Drivers hold a CCS2 charging gun by its housing, of which this is one half, parted from the other at z = 0. With x running back from the front face and y up, in mm, it grips a connector head whose round nose, 60 in diameter and cut flat 23 above its axis, has that axis at y = 15 and whose lower nose, 58 x 31, is centred at y = -31, with a neck 30 wide joining the two; the head's flange and the retainer behind it are 7 thick together, and a 32 mm cable leaves through a rubber boot, 36 across its neck, at (171.5, -92.5), pointing 50° below the x axis, with a 35 mm ferrule, 15 inside the end, that has an 8 mm cross hole for taking pull and twist. Plugging in takes about 58 N (2 x 20 + 12 + 2 x 3 for the contacts), the gun lives outdoors at -25 to +45 °C with its front in a holster recess 90 wide, and the yearly need is 1000.

Two things load this housing: the connector at the front and the cable at the tail. Both are caught between ribs that a mould can form together with the curved outside, and 1000 a year carries the tool. The material is flame-retardant polycarbonate, tough enough for a gun used in frost.

The head's flange and the retainer sit in a 7.7 mm groove between the 3 mm front wall and a 1.5 mm rib. The flat edges of the nose's window lean by 0.5°, because they would otherwise drag in the mould as the half is drawn off.

At the tail two ribs press 0.6 mm into the cable's jacket. A 2 mm web between them cradles the ferrule, and a 7.8 mm peg in its cross hole stops it from sliding or turning.

The handle is a loop, about 30 x 35 mm in section at its rear once the halves are closed, joined to the body at both ends, so neither end hangs free. Eight screw bosses close the halves, and a lip 1.5 mm high covers the joint against spray.

CAD program (FreeCAD, mm):

```python
"""CCS shell."""

import math
import FreeCAD as App
import Part
from FreeCAD import Vector

GUN_CABLE_D = 32
SHELL_WALL = 3
HEAD_FLANGE = 4
RETAINER_T = 3
DRAFT = 0.5
LEAN = math.tan(math.radians(DRAFT))
CCS_BODY = [(0, 47, 0, -54, 38, 1), (40, 44, 40, -54, 38, 0.9), (84, 37, 76, -55, 36, 0.7), (119, 17, 99, -58, 32, 0.5), (146, -13, 112, -66, 28, 0.3),
            (173, -46, 130, -85, 26, 0.1), (190, -77, 153, -108, 24, 0)]
CCS_GRIP = [(62, 38, 70, 4, 17, 0.6), (110, 38, 122, 4, 18, 0.6), (148, 36, 150, 14, 18, 0.5), (188, 34, 172, 15, 17.5, 0.4), (208, 25, 186, 5, 17.5, 0.4), (248, -18, 224, -37, 17.5, 0.4),
            (262, -47, 233, -52, 17, 0.4), (252, -68, 231, -62, 15, 0.5), (229, -80, 222, -66, 13, 0.6), (200, -78, 203, -64, 12, 0.6), (162, -70, 170, -55, 12, 0.6)]
CCS_SCREWS = [(54, -44), (54, 31), (98, -47), (104, 24), (202, 14), (246, -48), (166.5, -55), (139, -80)]  # the last two clamp the cable
BOOT_NECK = 36
LIP_IN, LIP_W, LIP_H, FLANGE_PLAY = 1.4, 1.2, 1.5, 0.35
HEAD_BACK = SHELL_WALL + FLANGE_PLAY + HEAD_FLANGE
GRIP_RIBS, GRIP_BITE, JACKET_IN = (8, 22), 0.6, 24  # ribs that hold the cable's jacket, from the tail
FERRULE_D = 35
FERRULE_WALL = 1.2
FERRULE_KEY = 8
FERRULE_WEB = 2
CCS_Y, CCS_NOSE_D, CCS_FLAT, CCS_DC_DROP, CCS_DC_NOSE = 15, 60, 23, 46, (58, 31)  # IEC 62196-3 configuration FF
WINDOW_PLAY = 0.15
X, Z = Vector(1, 0, 0), Vector(0, 0, 1)


def left_of(way):
    return Vector(-way.y, way.x, 0)


def even(rows, step=14):
    """Stations at even steps, on curves that pass through the given ones and never overshoot them."""
    gaps = [(math.dist(a[:2], b[:2]) + math.dist(a[2:4], b[2:4])) / 2 for a, b in zip(rows, rows[1:])]
    rates = [[(v - u) / h for u, v in zip(a, b)] for a, b, h in zip(rows, rows[1:], gaps)]
    slopes = [rates[0], *([2 * p * q / (p + q) if p * q > 0 else 0 for p, q in zip(a, b)] for a, b in zip(rates, rates[1:])), rates[-1]]
    out, count = [], round(sum(gaps) / step)
    for i in range(count + 1):
        s, k = i * sum(gaps) / count, 0
        while k < len(gaps) - 1 and s > gaps[k]:
            s, k = s - gaps[k], k + 1
        t, h = s / gaps[k], gaps[k]
        out.append([(1 + 2 * t) * (1 - t) ** 2 * a + t * (1 - t) ** 2 * h * p + t * t * (3 - 2 * t) * b + t * t * (t - 1) * h * q
                    for a, b, p, q in zip(rows[k], rows[k + 1], slopes[k], slopes[k + 1])])
    return out


def sole(solid):
    """The flat face at the parting line."""
    return min(solid.Faces, key=lambda face: face.BoundBox.ZLength)


def limb(rows, wall=0):
    """Half of a limb, on z = 0; with a wall, the room inside it."""
    rows, wires = even(rows), []
    for end, inner in ((0, 1), (-1, -2)):
        part = wall / ((math.dist(rows[end][:2], rows[inner][:2]) + math.dist(rows[end][2:4], rows[inner][2:4])) / 2)
        rows[end] = [a + (b - a) * part for a, b in zip(rows[end], rows[inner])]
    for k, (x0, y0, x1, y1, width, full) in enumerate(rows):
        sunk = 0.5 if wall else 0
        middle, across = Vector((x0 + x1) / 2, (y0 + y1) / 2, -sunk), Vector((x1 - x0) / 2, (y1 - y0) / 2, 0)
        way = across * (1 / across.Length)
        across, high = across - way * wall, width - wall + sunk
        side, crown = 0.63 + 0.37 * full, 0.53 + 0.45 * full
        top, up = 1.6 - side / 2, Z + left_of(way) * (LEAN * ((k == 0) - (k == len(rows) - 1)))
        poles = [middle + across * s + up * (high * h) for s, h in ((-1, 0), (-0.98, side), (-crown, top), (crown, top), (0.98, side), (1, 0))]
        curve = Part.BezierCurve()
        curve.setPoles(poles)
        wires.append(Part.Wire([curve.toShape(), Part.makeLine(poles[-1], poles[0])]))
    loft = Part.makeLoft(wires, True, False, False, 8)

    # close the loft with a true plane at the parting line
    flat = sole(loft)
    edges = [edge.Curve.toShape(*edge.ParameterRange) for edge in flat.Edges]
    plane = Part.Face(Part.Wire(Part.sortEdges(edges)[0]))
    skin = Part.makeCompound([face for face in loft.Faces if not face.isSame(flat)] + [plane])
    skin.sewShape()
    return Part.makeSolid(skin.Shells[0])


def tail(rows):
    """Where the cable leaves: x points along it."""
    x0, y0, x1, y1 = rows[-1][:4]
    return App.Placement(Vector((x0 + x1) / 2, (y0 + y1) / 2, 0), App.Rotation(X, Vector(y0 - y1, x1 - x0, 0)))


def bar(r, x0, x1, y=0):
    """A cylinder along x."""
    return Part.makeCylinder(r, x1 - x0, Vector(x1, y, 0), Vector(-1, 0, 0))


def boss(spot, d, z0=-1, bore=0):
    base = Vector(*spot, z0)
    post = Part.makeCone(d / 2, d / 2 + 0.6, 42, base)
    return post.cut(Part.makeCone(bore / 2, bore / 2 - 0.42, 42, base)) if bore else post


def rib(x0, x1, y0, y1, z0=-1, z1=41):
    wires = []
    for z in (z0, z1):
        g = (z - z0) * LEAN
        wires.append(Part.makePolygon([Vector(x0 - g, y0 - g, z), Vector(x1 + g, y0 - g, z), Vector(x1 + g, y1 + g, z),
                                       Vector(x0 - g, y1 + g, z), Vector(x0 - g, y0 - g, z)]))
    return Part.makeLoft(wires, True, True)


def limbs(wall):
    return [limb(rows, wall) for rows in (CCS_BODY, CCS_GRIP)]


def shell_form(wall):
    body, grip = limbs(wall)
    return body.fuse(grip).removeSplitter()


def rim_band(outer, inner, z0, z1):
    """A band round the parting line, between two depths into the wall."""
    plates = []
    for wall in (outer, inner):
        soles = [sole(part) for part in limbs(wall)]
        body, grip = [face.translated(Vector(0, 0, z0 - face.CenterOfMass.z)).extrude(Z * (z1 - z0)) for face in soles]
        plates.append(body.fuse(grip).removeSplitter())
    return plates[0].cut(plates[1])


def nose_window(x0, x1):
    """Where the head passes the front wall and the rib; the flats of the CCS nose get draft from the parting plane."""
    top, low, reach = CCS_FLAT + 0.25, -CCS_DC_DROP - CCS_DC_NOSE[1] / 2 - 0.25, CCS_NOSE_D
    points = [(0, low), (reach, low + reach * LEAN), (reach, top - reach * LEAN), (0, top), (-reach, top - reach * LEAN), (-reach, low + reach * LEAN), (0, low)]
    lean = Part.Face(Part.makePolygon([Vector(x0, CCS_Y + y, z) for z, y in points])).extrude(X * (x1 - x0))
    grow = 2 * WINDOW_PLAY
    w, h = (size + 2 * grow for size in CCS_DC_NOSE)
    ac = bar(CCS_NOSE_D / 2 + grow, x0, x1, CCS_Y)
    dc = Part.makeBox(x1 - x0, h, w, Vector(x0, CCS_Y - CCS_DC_DROP - h / 2, -w / 2))
    dc = dc.makeFillet(h / 2 - 0.5, [e for e in dc.Edges if e.BoundBox.XLength > 1])
    neck = Part.makeBox(x1 - x0, 16, 30 + 2 * grow, Vector(x0, CCS_Y - CCS_NOSE_D / 2 - 8, -15 - grow))
    return [part.common(lean) for part in (ac, dc, neck)]


groove, end = HEAD_BACK + RETAINER_T + FLANGE_PLAY, tail(CCS_BODY).toMatrix()  # the head's flange and the retainer lie between the front wall and a rib
inside = [boss(spot, 7.5, bore=2.9) for spot in CCS_SCREWS] + [rib(groove, groove + 1.5, -60, 60)]

# the cable's ribs and the ferrule's key, drawn along x from the tail
jacket = bar(GUN_CABLE_D / 2 - GRIP_BITE, -JACKET_IN, 0)
clamp = [rib(-x - 0.8, -x + 0.8, -24, 24).cut(jacket) for x in GRIP_RIBS]
seat, ferrule = -sum(GRIP_RIBS) / 2, bar(FERRULE_D / 2 + WINDOW_PLAY, -JACKET_IN, 0)
peg = (seat, 0)
web = rib(seat - FERRULE_WEB / 2, seat + FERRULE_WEB / 2, -24, 24, FERRULE_D / 6).cut(ferrule).cut(boss(peg, FERRULE_KEY - 3))
clamp += [*web.Solids, boss(peg, FERRULE_KEY - 0.2, FERRULE_D / 2 - FERRULE_WALL, 3.4)]
inside += [part.transformed(end) for part in clamp]

hollows = [shell_form(SHELL_WALL).cut(inside), *nose_window(-3, groove + 3), bar(BOOT_NECK / 2, -4, 4).transformed(end)]

lip = rim_band(LIP_IN, LIP_IN + LIP_W, -LIP_H, 0)
half = shell_form(0).fuse(lip).removeSplitter()
for hollow in hollows:
    half = half.cut(hollow)

result = half.mirror(Vector(0, 0, 0), Z)
Part.show(result)
```
